Seal a motor's power cable where it leaves under a plastic outlet; oil mist, IP65, 60,000 a year.

The outlet sits on a flat milled seat, our datum. The seat is metal but for a plastic ring that crosses it from 10 to 20 behind the outlet's front edge; sealant closes the ring's two joints. The outlet's rim is 27 wide, 26 long and 1.8 thick. Feet 5 across, at the four screws, hold the rim 1.3 above the seat. The screws are 10.5 either side of the middle, 3 and 23 behind the front edge, and the rim's inner side bends round each at a radius of 4.2.

The cable, 6.6 thick, runs forward with its axis 7.6 above the seat. It leaves by a channel in the outlet: half round above the cable at a radius of 4.2, with straight legs down to the rim, from 3.5 in front of the front edge to 1.8 behind it. The channel's outer wall is 11.2 wide. Pull on the cable is taken elsewhere. I would like one piece to do the whole job.

Two leaks meet here, under the rim and round the cable, and a joint between two seals would be a third. So gasket and cable bush are one moulding, in oil-resistant NBR.

The gasket is 1.7 thick and is squeezed to 1.3 by the outlet's feet, or 24%. It is a band about 2 mm wide that follows the rim and passes inside the four screws, whose corners are cut away. The screw holes are therefore outside the seal.

The bush rises from the front of the band and fills the channel over its 5.3 mm. It is 0.2 larger than the channel all round, so screwing the outlet down presses it onto the cable. Its hole is 6 mm for a 6.6 jacket. The hole is closed all round, so the grommet has to go on the cable before its leads are connected in the motor.

The model, in OpenSCAD:

```openscad
// Power grommet. Gasket and cable bush in one: screwing the outlet down closes it on the jacket.
//
// Drawn unsqueezed, in the motor's frame: x runs outward from the shaft's axis, with the seat at x = 39.7 and the gasket 0.2 into it;
// z runs backward, with the rim's front edge at z = 67.5; y = 0 is the outlet's middle.

$fn = 96;
eps = 0.01;

DRAFT = 1;
POWER_SEAT_X = 39.7;
POWER_W = 27;
POWER_Z = 67.5;
POWER_L = 26;
SNOUT_R = 5.6;
SNOUT_L = 3.5;
CHANNEL_W = 8.4;
CABLE_X = 47.3;
OUTLET_WALL = 1.8;
OUTLET_GAP = 1.3;
GROMMET_SQUEEZE = 0.4;
BUSH_BORE = 6;
POWER_SCREW_IN = 3;
POWER_SCREWS = [
    for (z = [POWER_Z + POWER_SCREW_IN, POWER_Z + POWER_L - POWER_SCREW_IN], side = [1, -1])
        [side * (POWER_W / 2 - POWER_SCREW_IN), z]
];

POWER_MID = POWER_Z + POWER_L / 2;
FOOT_R = 2.5;
LEDGE_R = 3;

BUSH_Z = [POWER_Z - SNOUT_L, POWER_Z + OUTLET_WALL];
foot = POWER_SEAT_X - GROMMET_SQUEEZE / 2;

// Extrudes a section outward from the plane at x; the section's x is the motor's y, its y the motor's z.
module across(x, height) {
    translate([x, 0, 0])
        rotate([90, 0, 90])
            linear_extrude(height)
                children();
}

module rounded_rectangle(width, length, radius) {
    offset(r = radius)
        square([width - 2 * radius, length - 2 * radius], center = true);
}

// The section of a snout: round about the cable, with drafted legs down to x = foot.
module arch(radius, foot) {
    leg = radius + (CABLE_X - foot) * tan(DRAFT);
    translate([CABLE_X, 0])
        circle(radius);
    polygon([[CABLE_X, radius], [foot, leg], [foot, -leg], [CABLE_X, -radius]]);
}

// A square in each screw's corner, rounded about the screw.
module corner_squares(radius) {
    for (s = POWER_SCREWS)
        translate([s[0] + sign(s[0]) * (6 - radius), s[1] + sign(s[1] - POWER_MID) * (6 - radius)])
            rounded_rectangle(12, 12, radius);
}

module power_room(inset = 0) {
    difference() {
        translate([0, POWER_MID])
            rounded_rectangle(POWER_W - 2 * (OUTLET_WALL + inset), POWER_L - 2 * (OUTLET_WALL + inset), 1);
        corner_squares(LEDGE_R + 1.2 + inset);
    }
}

module gasket() {
    difference() {
        union() {
            translate([0, POWER_MID])
                square([POWER_W, POWER_L], center = true);
            translate([0, POWER_Z])
                square([2 * SNOUT_R, 2 * SNOUT_L], center = true);
        }
        corner_squares(FOOT_R + 0.1);
        power_room(0.3);
    }
}

module grommet() {
    difference() {
        union() {
            across(foot, OUTLET_GAP + GROMMET_SQUEEZE)
                gasket();
            translate([0, 0, BUSH_Z[0]])
                linear_extrude(BUSH_Z[1] - BUSH_Z[0])
                    arch(CHANNEL_W / 2 + GROMMET_SQUEEZE / 2, foot);
        }
        translate([CABLE_X, 0, BUSH_Z[0] - eps])
            cylinder(r = BUSH_BORE / 2, h = BUSH_Z[1] - BUSH_Z[0] + 2 * eps);
    }
}

grommet();
```
